- Small cover over a satellite antenna at the tail of a drone.
- Datum: top centre of the bar that carries the antenna; x forward, z up.
- The antenna is 60 mm across and 20 mm high, at the datum. It needs a clear view of the sky through the cover.
- Two pillars at y = ±104 end at z = 35, with M5 threads in their tops.
- Frame rails lie at z = 0 on both sides, from y = ±157.5 outward.
- Limits: another cover's wall at x = 40; posts whose inner faces are at y = ±167.5; a metal cross bar whose underside is at z = 74.5, between x = -82 and -108.
- No load but wind and rotor wash. Sun and rain.
- 60 a year.

An antenna cover must be plastic, and this one lives in the sun: 2 mm ASA. One vacuum-forming tool is enough for 60 a year, and the only work after trimming is two drilled holes.

The flat top rests on the pillars at z = 35, which leaves 15 mm of air over the antenna. Two 5.5 mm holes at y = ±104 take the M5 screws, with a little room for the pillars' positions.

The sides come down to z = 0.5, so the sheet doesn't chafe on the rails. They lie at most 163.7 mm from the middle, 3.8 mm inside the posts. The front edge stops at x = 37, short of the next cover. The rear rises to a ridge at z = 72, which still passes under the cross bar.

CAD program (CadQuery, mm):

```python
"""Tail deck: the antenna's cover, in the aircraft's coordinates.

The brief's datum lies at (-500, 0, 763), with the same axes.
"""

import cadquery as cq

BOTH = (1, -1)
CLEAR = {3: 3.4, 4: 4.5, 5: 5.5, 6: 6.6, 8: 9}
DECK_Z = 763
TAIL_BAR_X = -500
PACK_PITCH = 104
SKIN = 2
COVER_GAP = 0.5
# Each body's left side, point by point around its outline
DECK_BODIES = [[(-445, 159, 798), (-560, 159, 798), (-563, 162, 750), (-442, 162, 750)],
               [(-604, 157, 833), (-596, 157, 833), (-520, 160, 790), (-517, 162.5, 750), (-608, 162.5, 750)]]
# The flat facets of each side, as indices of its points
DECK_FACETS = [[(0, 1, 2, 3)],
               [(0, 1, 2), (0, 2, 4), (2, 3, 4)]]
DECK_FRONT = -463


def facet_body(left, facets):
    """A convex body, symmetric about y = 0, from the points of its left side."""
    right = [(x, -y, z) for x, y, z in left]
    outlines = [[side[i] for i in facet] for side in (left, right) for facet in facets]
    outlines += [[left[i - 1], left[i], right[i], right[i - 1]] for i in range(len(left))]
    faces = [cq.Face.makeFromWires(cq.Wire.makePolygon(points, close=True)) for points in outlines]
    return cq.Workplane(obj=cq.Solid.makeSolid(cq.Shell.makeShell(faces)))


def grown(body):
    """The body with its skin, filled."""
    skin = body.shell(SKIN).solids().val()
    return cq.Workplane(obj=cq.Solid.makeSolid(skin.outerShell()))


# A sheet drawn over the facet bodies.
bodies = [facet_body(left, facets) for left, facets in zip(DECK_BODIES, DECK_FACETS)]
deck = grown(bodies[0]).union(grown(bodies[1]))
for body in bodies:
    deck = deck.cut(body)

# Trimmed at the front and just above the deck
room = (
    cq.Workplane("XY", origin=(-999, 0, DECK_Z + COVER_GAP))
    .box(DECK_FRONT + 999, 1998, 999 - DECK_Z - COVER_GAP, centered=(False, True, False))
)
deck = deck.intersect(room)

# Screw holes over the tail bar
holes = (
    cq.Workplane("XY", origin=(0, 0, DECK_Z))
    .pushPoints([(TAIL_BAR_X, side * PACK_PITCH) for side in BOTH])
    .circle(CLEAR[5] / 2)
    .extrude(999 - DECK_Z)
)
result = deck.cut(holes)
```
